We need a cross piece that holds down the front skin of a self-driving passenger pod. Measure x from the pod's middle, y back from the nose, z up from the floor.

- It joins two steel frame posts, whose inner faces stand at x ±205 and which fill y 57 to 82.
- The skin's 3 mm top rests on it at z 167. M5 screws come from above at x ±35 and ±175, y 69.5.
- A steel frame member lies behind it, with its front face at y 82.
- Castor plates lie below; stay above z 142.
- Three upright bumper stays, at x 0 and ±135, are cut to meet its underside and that of the member behind. A bump brings up to 720 N rearward through them.

The pod is used indoors. 60 a year.

The piece has to close a 410 mm gap between steel posts and give four M5 screws a thread. I saw it from S235 tube, which welds straight to the posts. At 25 mm deep it lies flush with them, front and back, and touches the member behind, so that member takes the bump's rearward thrust.

A 2 mm wall holds only two and a half turns of an M5 thread. Four 7.1 mm holes in the top wall therefore take rivet nuts. These reach 10 mm down, and a tube 15 mm high leaves 3 mm beneath them. Its underside is then at z 152, 10 mm above the castor plates.

A bump low on the bumper also pries the stays downward at this tube. The member behind shares that pull, and the share is still to be tested.

The model, in build123d:

```python
"""Nose bearer."""

import functools
import math
from build123d import *

LEFT = (1, 0, 0)
REAR = (0, 1, 0)
FRONT = (0, -1, 0)
UP = (0, 0, 1)
DOWN = (0, 0, -1)
SIDES = (1, -1)  # left, right
HALF = 335
TAIL = 1235
FLOOR = 170
TAIL_R = 82
SKIN = 3
PANEL = 2
BULKHEAD = 824
BAY_TOP = 605
FLANK_FRONT = 598
SHOULDER = 919
CORNER_Y = TAIL - TAIL_R
WALL_IN = 295
SHIELD_LOW = 245
SILL = 662
SHIELD_EDGE = ((84, SHIELD_LOW), (84, 420), (118, 600), (118, SILL))
SHIELD_BACK = SHIELD_EDGE[0][0]
SILL_BACK = SHIELD_EDGE[-1][0]
BACK_Y = 1098
BACK_LEAN = 6
ARCH = ((1, 0), (0.962, 0.19), (0.908, 0.375), (0.835, 0.58), (0.757, 0.745), (0.69, 0.84), (0.575, 0.915), (0.37, 0.975), (0, 1))
SHELL_RIBS = (  # half width and y at the shoulder; how far behind the leaning front, and z, at the crown
    (321, BACK_Y, 0, 1238), (328, 1100, 2, 1245), (333, 1105, 7, 1250), (335, 1113, 14, 1252), (335, 1132, 26, 1250), (335, CORNER_Y, 39, 1241),
    (332, 1174, 54, 1222), (324, 1194, 72, 1190), (311, 1211, 92, 1145), (294, 1224, 110, 1092), (274, 1232, 123, 1038), (253, TAIL, 130, 985))
POD_BOSS = 8
COLUMN_END = 640
SCREEN_STUB, SCREEN_STUB_TOP = 35, 1000  # the steel tube inside the column
CLAMP_Z = (670, 870)
CLAMP_H = 15
CLAMP_ARM = 15
WIDE = 50
TUBE = 25
TUBE_WALL = 2
TUBE_R = 3
WALL_RAIL_Z = BAY_TOP + PANEL - TUBE / 2
RIVET_NUT_HOLE = {4: 6.1, 5: 7.1}
BASE_TOP, RAIL_X, POST_X, REAR_POST_X = FLOOR - SKIN, 314, HALF - SKIN - WIDE / 2, 300
FRONT_Y, CASTOR_Y, MID_Y = SHIELD_BACK - PANEL + WIDE / 2, 505, BULKHEAD + PANEL
POST_Y = MID_Y + TUBE / 2
REAR_Y = CORNER_Y + TUBE / 2
SEAT_Z = BAY_TOP + PANEL + TUBE / 2
TRAY_RAIL_Z = 412.5
REAR_BEARER_Y = 1065
SEAT_ARM_Y = (FLANK_FRONT + MID_Y) / 2
SHIELD_POST_X = 230
SHIELD_POST_Y = SHIELD_BACK - PANEL - TUBE / 2
SHIELD_POST_IN = SHIELD_POST_X - WIDE / 2
NOSE_BEARER_H = 15
CORNER_TAB = 4
SHIELD_BAR_Z = SILL - SKIN - TUBE / 2
INNER_X = POST_X - WIDE / 2
SEAT_DECK = SEAT_Z + TUBE / 2
ARM_RAIL_Y = FLANK_FRONT + 1
STRAP_X = 100
MOUNT_H = 15
MOUNT_Y = (895, 1113)
TRAY_TOP = TRAY_RAIL_Z + TUBE / 2 + MOUNT_H + PANEL
SEAT_UNDER = SEAT_Z - TUBE / 2
DRIP_T = 1.7
BACK = Plane((0, BACK_Y, SHOULDER), LEFT, Vector(FRONT).rotate(Axis.X, -BACK_LEAN))  # the backrest's front: y up its lean, z forward


def seats(points, way):
    """Places for screws and sensors: z points out along way."""
    return [Plane(origin=p, z_dir=way).location for p in points]


def sunk(places, depth, turned=False):
    return [p * Pos(0, 0, -depth) * Rot(180 * turned, 0, 0) for p in places]


RAIL_SCREW_Y = (150, 350, 550)
DECK_SCREWS = seats([(RAIL_X, y, FLOOR) for y in RAIL_SCREW_Y] + [(s * 150, y, FLOOR) for y in (FRONT_Y, CASTOR_Y) for s in SIDES], UP)
WALL_FOOT_SCREWS = seats([(-RAIL_X, y, FLOOR + PANEL) for y in RAIL_SCREW_Y], UP)
LINER_SCREWS = seats([(-WALL_IN, y, WALL_RAIL_Z) for y in (190, 460, 730)], LEFT)
NOSE_SCREWS = seats([(x, SHIELD_POST_Y, FLOOR + 0.2) for x in (-175, -35, 35, 175)], UP)
CORNER_SCREWS = {s: seats([(s * (SHIELD_POST_IN - CORNER_TAB), SHIELD_POST_Y, z) for z in (184, 202)], (-s, 0, 0)) for s in SIDES}  # where a post doesn't bend
SHIELD_PANEL_SCREWS = seats([(s * x, y, z) for s in SIDES for x, y, z in ((SHIELD_POST_X, SHIELD_BACK, 260), (SHIELD_POST_X, SHIELD_BACK, 390),
    (200, SILL_BACK, SHIELD_BAR_Z))], REAR)
COLUMN_SCREWS = seats([(-POST_X, COLUMN_END, SCREEN_STUB_TOP - 25)], REAR)
PAN_SCREWS = {s: seats([(s * (INNER_X + 7), SEAT_ARM_Y + dy, BAY_TOP) for dy in (-45, 45)], DOWN) for s in SIDES}
DRIP_SCREWS = {s: seats([(s * POST_X, y, SEAT_UNDER - DRIP_T) for y in (935, 1060)], DOWN) for s in SIDES}
GUSSET_SCREWS = seats([(s * POST_X, BULKHEAD - 6, 568) for s in SIDES], FRONT)
JAMB_SCREWS = {s: seats([(s * POST_X, BULKHEAD, z) for z in (214, 370, 520)], FRONT) for s in SIDES}
RIM_SCREWS = [BACK.location * Pos(s * 254, 150, PANEL) for s in SIDES]
BACK_FOOT_SCREWS = seats([(s * 150, REAR_BEARER_Y + 17, SEAT_DECK + PANEL) for s in SIDES], UP)
CLAMP_SCREWS = seats([(-REAR_POST_X + dx, CORNER_Y + TUBE + CLAMP_ARM, z + CLAMP_H / 2) for z in CLAMP_Z for dx in (-12, 12)], REAR)
BATTERY_SCREWS = seats([(s * STRAP_X, y, BASE_TOP + 2 * PANEL) for s in SIDES for y in (POST_Y + 1.5, REAR_Y - 1.5)], UP)
MOUNTS = seats([(s * POST_X, y, TRAY_TOP - PANEL) for s in SIDES for y in MOUNT_Y], UP)
CUT = Mode.SUBTRACT


def outline(points, radius=0):
    """A sketch through corners (u, v) or (u, v, radius)."""
    corners, spans = [Vector(p[0], p[1]) for p in points], []
    for k, (p, at) in enumerate(zip(points, corners)):
        r, back, on = p[2] if len(p) > 2 else radius, (corners[k - 1] - at).normalized(), (corners[(k + 1) % len(points)] - at).normalized()
        half = math.radians(back.get_angle(on)) / 2
        spans.append((at + back * (r / math.tan(half)), at + (back + on).normalized() * (r / math.sin(half) - r), at + on * (r / math.tan(half))) if r else (at,))
    edges = []
    for span, following in zip(spans, spans[1:] + spans[:1]):
        edges += [Edge.make_three_point_arc(*span)] if len(span) == 3 else []
        edges += [Edge.make_line(span[-1], following[0])] if (span[-1] - following[0]).length > 1e-5 else []
    return Face(Wire(edges))


def oblong(u, v, w, h, radius=0):
    return outline([(u + a * w / 2, v + b * h / 2) for a, b in ((-1, -1), (1, -1), (1, 1), (-1, 1))], radius)


def both_halves(points):
    """An outline from its half at +u, given from the bottom to the top."""
    return [*points, *((-p[0], *p[1:]) for p in points[::-1] if p[0])]


def along_x(sketch, x0, x1, mode=Mode.ADD):
    """Extrudes a sketch in (y, z)."""
    extrude(Plane.YZ.offset(x0) * sketch, amount=x1 - x0, dir=LEFT, mode=mode)


def bore(places, d, depth, start=-0.5, mode=CUT):
    """A round hole under each place, from start down to depth."""
    add([Solid.make_cylinder(d / 2, depth - start, Plane(p * Pos(0, 0, -depth))) for p in places], mode=mode)


def degrees_tan(angle):
    return math.tan(math.radians(angle))


def arch_wire(points):
    return Wire([Edge.make_spline(points, parameters=list(range(len(points)))), Edge.make_line(points[-1], points[0])])


def shell_ribs():
    """Arches from shoulder to shoulder, one behind the other."""
    ribs = []
    for half, y, behind, z in SHELL_RIBS:
        crown = BACK_Y + (z - SHOULDER) * degrees_tan(BACK_LEAN) + behind
        ribs.append([Vector(u * half, y + v * (crown - y), SHOULDER + v * (z - SHOULDER)) for u, v in both_halves(ARCH)])
    return ribs


@functools.cache
def shell_body(wall=0):
    ribs = shell_ribs()
    if wall:
        skin = max(shell_body().faces(), key=lambda f: f.area)
        back = (ribs[-1][0] - ribs[-1][-1]).cross(ribs[-1][len(ARCH) - 1] - ribs[-1][0]).normalized()
        inward = lambda v, out: -(out + BACK.z_dir) / (1 + out.dot(BACK.z_dir)) if v == 0 else back if v == 24 else -out
        ribs = [[skin.position_at(u / 24, v / 24) + wall * inward(v, skin.normal_at(u / 24, v / 24)) for u in range(25)] for v in range(25)]
    with BuildPart() as p:
        add(Solid.make_loft([arch_wire(rib) for rib in ribs]))
        if wall > 0:
            split(bisect_by=Plane.XY.offset(SHOULDER + wall))
            fillet(p.edges().filter_by_position(Axis.Z, SHOULDER, SHOULDER + wall + 1), 2.5)
    return p.part


def on_shell(x, z):
    """The place on the shell's rear face at x and z, square to it."""
    point, normal = max(shell_body().find_intersection_points(Axis((x, 0, z), REAR)), key=lambda hit: hit[0].Y)
    return seats([point], normal)[0]


POD_SCREWS = sunk([on_shell(s * 68, z) for s in SIDES for z in (1030, 1110)], -POD_BOSS)
RIVET_NUTS = {  # thread: the pieces whose walls are too thin to tap, and the places on them
    4: {"Side rail-1": sunk(DECK_SCREWS[:3], SKIN), "Side rail-2": sunk(WALL_FOOT_SCREWS, PANEL + SKIN), "Front member-1": sunk(DECK_SCREWS[3:5], SKIN),
        "Castor member-1": sunk(DECK_SCREWS[5:], SKIN), **{f"Shield post-{k + 1}": sunk(CORNER_SCREWS[s], CORNER_TAB) for k, s in enumerate(SIDES)},
        **{f"Front post-{k + 1}": sunk(JAMB_SCREWS[s] + sunk([GUSSET_SCREWS[k]], 6), PANEL) for k, s in enumerate(SIDES)},
        **{f"Seat arm-{k + 1}": sunk(PAN_SCREWS[s], PANEL) for k, s in enumerate(SIDES)}, "Back shell-1": sunk(RIM_SCREWS, PANEL) + sunk(POD_SCREWS, POD_BOSS)},
    5: {"Nose bearer-1": sunk(NOSE_SCREWS, SKIN + 0.2), "Middle member-1": sunk(BATTERY_SCREWS[::2], 2 * PANEL),
        "Rear member-1": sunk(BATTERY_SCREWS[1::2], 2 * PANEL),
        "Shield post-1": sunk(SHIELD_PANEL_SCREWS[:2], PANEL), "Shield post-2": sunk(SHIELD_PANEL_SCREWS[3:5], PANEL),
        "Shield bar-1": sunk(SHIELD_PANEL_SCREWS[2::3], PANEL), "Screen stub-1": sunk(COLUMN_SCREWS, COLUMN_END - ARM_RAIL_Y - SCREEN_STUB),
        "Rear post-2": sunk(CLAMP_SCREWS, CLAMP_ARM), "Tray rail-1": sunk(MOUNTS[:2], MOUNT_H), "Tray rail-2": sunk(MOUNTS[2:], MOUNT_H),
        "Rear bearer-1": sunk(BACK_FOOT_SCREWS, PANEL), "Wall rail-1": sunk(LINER_SCREWS, PANEL),
        **{f"Seat rail-{k + 1}": sunk(DRIP_SCREWS[s], DRIP_T) for k, s in enumerate(SIDES)}}}


def rivet_nut_holes(copy):
    for d, hosts in RIVET_NUTS.items():
        if copy in hosts:
            bore(hosts[copy], RIVET_NUT_HOLE[d], 6)


def tube_radius(wall):
    return TUBE_R + wall - TUBE_WALL


def tube_section(w, h, wall):
    return oblong(0, 0, w, h, tube_radius(wall)) - oblong(0, 0, w - 2 * wall, h - 2 * wall, tube_radius(wall) - wall)


def cross_tube(half, y, z, deep, high, wall=TUBE_WALL):
    along_x(Pos(y, z) * tube_section(deep, high, wall), -half, half)


with BuildPart() as p:
    cross_tube(SHIELD_POST_IN, SHIELD_POST_Y, BASE_TOP - NOSE_BEARER_H / 2, TUBE, NOSE_BEARER_H)
    rivet_nut_holes("Nose bearer-1")

result = p.part
```
